The tip of a cymbal stand's boom needs an end piece on which the cymbal's tilting jaws clamp. The datum is the tilt pivot. The boom's axis passes 3 mm above it, and the boom's shoulder is 50 mm behind it, with a 9.9 mm spigot 14 mm long and a 3 mm cross hole at mid-length.

Two jaws close from either side, with faces 8 mm apart. Each has a conical seat 4.5 mm deep, 22.8 mm across at its mouth, with sides at 30° to the pivot's axis. Other jaw parts cross the gap and come within 13 mm of the pivot. As the jaws swing through 137°, a hinge knuckle comes down to 4 mm above the pivot's level, 17 to 25 mm behind it. The jaws squeeze with up to 4 kN; a 3 kg cymbal hangs up to 69 mm from the pivot. 20,000 a year are needed, with a bright finish.

Three shapes follow from the space: a round socket for the boom, a thin neck between the jaws, and a double cone at the pivot. Zinc die casting makes them in one piece.

The cones match the seats at 30°, start at 24 mm across and stand 4.5 mm high on each side. They centre the jaws and hold the angle by friction. Their rim stays within 12.3 mm of the pivot, clear of the 13 mm limit. A cored hole through the middle keeps the metal even.

The neck is 6 mm thick, 1 mm clear of each jaw face. Its top edge dips to 4 mm above the pivot's level, so the knuckle can swing down over it. About 11 mm of height is left there. With the cymbal 96 mm away, 2.8 N m gives about 22 MPa with the neck on edge and 42 MPa with the boom rolled until it lies flat, which leaves room for blows.

The socket is 16 mm across, drilled to 10 mm, with 3 mm walls; the boom is bonded in and cross-pinned. The outside is chromed.

The model, in FreeCAD:

```python
"""Tilter stem. Socket, flat neck and double cone; the boom comes from -x.

The origin lies on the boom's axis, 3 mm above the tilt pivot; the pivot runs along y.
"""

import FreeCAD as App
import Part
from FreeCAD import Vector
from math import radians, tan

DRAFT, CORE_DRAFT = 1.5, 2.5
PIN_D = 3
SPIGOT_BORE, SPIGOT_L = 10, 14
STEM_L, STEM_DROP, STEM_SOCKET_D, STEM_SOCKET_L, STEM_T = 50, 3, 16, 17, 6
NOTCH_X, NOTCH_Z = -27.5, 1  # the neck dips here, so that the jaws' hinge knuckle can swing down over it
CONE_R, CONE_H, CONE_ANGLE, CONE_BORE = 12, 4.5, 30, 12


def slope(angle):
    return tan(radians(angle))


def inward(a, b):
    """The unit normal to the left of the line from a to b, seen from -y."""
    return Vector(0, -1, 0).cross(b - a).normalize()


def outline(corners, y):
    """A drafted outline at y, widest at y = 0.

    Corners are (x, z, fillet radius), counter-clockwise seen from -y; the radius is negative
    in a hollow corner.
    """
    inset = abs(y) * slope(2 * DRAFT)
    points = [Vector(x, y, z) for x, z, _ in corners]
    bends = []
    for i, (_, _, radius) in enumerate(corners):
        p = points[i]
        n1 = inward(points[i - 1], p)
        n2 = inward(p, points[(i + 1) % len(points)])
        miter = (n1 + n2) * (1 / (1 + n1.dot(n2)))
        if radius:
            center = p + miter * radius
            middle = (n1 + n2).normalize()
            bends.append([center + n * (inset - radius) for n in (n1, middle, n2)])
        else:
            bends.append([p + miter * inset])

    edges = []
    for i, bend in enumerate(bends):
        if len(bend) == 3:
            edges.append(Part.Arc(*bend).toShape())
        edges.append(Part.LineSegment(bend[-1], bends[(i + 1) % len(bends)][0]).toShape())
    return Part.Wire(edges)


def turned(points, base, axis):
    """A solid of revolution from its half profile."""
    return Part.Face(Part.makePolygon(points + points[:1])).revolve(base, axis, 360)


shoulder, r = STEM_SOCKET_L - STEM_L, STEM_SOCKET_D / 2
socket = turned(
    [
        Vector(-STEM_L, 0, 0),
        Vector(-STEM_L, 0, r - 0.8),
        Vector(0.8 - STEM_L, 0, r),
        Vector(shoulder, 0, r),
        Vector(shoulder + 4, 0, STEM_T / 2 - 1),
        Vector(shoulder + 4, 0, 0),
    ],
    Vector(0, 0, 0),
    Vector(1, 0, 0),
)

neck_corners = [
    (shoulder - 2, r + 1, 0),
    (shoulder - 2, -r - 1, 0),
    (0, -STEM_DROP - CONE_R, 0),
    (0, NOTCH_Z, 0),
    (NOTCH_X, NOTCH_Z, -2),
    (NOTCH_X - 2.5, r, 2),
]
neck = Part.makeLoft(
    [outline(neck_corners, y) for y in (-STEM_T / 2, 0, STEM_T / 2)], True, True
)

# the double cone, with the drafted rim between its seats
pivot = Vector(0, 0, -STEM_DROP)
rim_r = CONE_R + 0.3
half_profile = [
    (rim_r, 0),
    (rim_r - STEM_T / 2 * slope(2 * DRAFT), STEM_T / 2),
    (CONE_R, STEM_T / 2),
    (CONE_R - CONE_H * slope(CONE_ANGLE), STEM_T / 2 + CONE_H),
    (0, STEM_T / 2 + CONE_H),
]
profile = half_profile + [(x, -y) for x, y in reversed(half_profile[1:])]
cones = turned([Vector(-x, y, -STEM_DROP) for x, y in profile], pivot, Vector(0, 1, 0))

stem = socket.fuse(neck).fuse(cones)

bore_r, bore_l = (CONE_BORE + 1) / 2, CONE_H + STEM_T / 2
for side in (-1, 1):
    bore = Part.makeCone(
        bore_r - bore_l * slope(CORE_DRAFT), bore_r, bore_l, pivot, Vector(0, side, 0)
    )
    stem = stem.cut(bore)

# the spigot's blind hole, with the drill's point
depth = SPIGOT_L + 1
along = Vector(1, 0, 0)
stem = stem.cut(Part.makeCylinder(SPIGOT_BORE / 2, depth, Vector(-STEM_L, 0, 0), along))
stem = stem.cut(
    Part.makeCone(
        SPIGOT_BORE / 2, 0, SPIGOT_BORE / 2 / slope(59), Vector(depth - STEM_L, 0, 0), along
    )
)
stem = stem.cut(
    Part.makeCylinder(
        PIN_D / 2, 2 * STEM_SOCKET_D, Vector(SPIGOT_L / 2 - STEM_L, 0, -STEM_SOCKET_D)
    )
)

result = stem.removeSplitter()
Part.show(result)
```
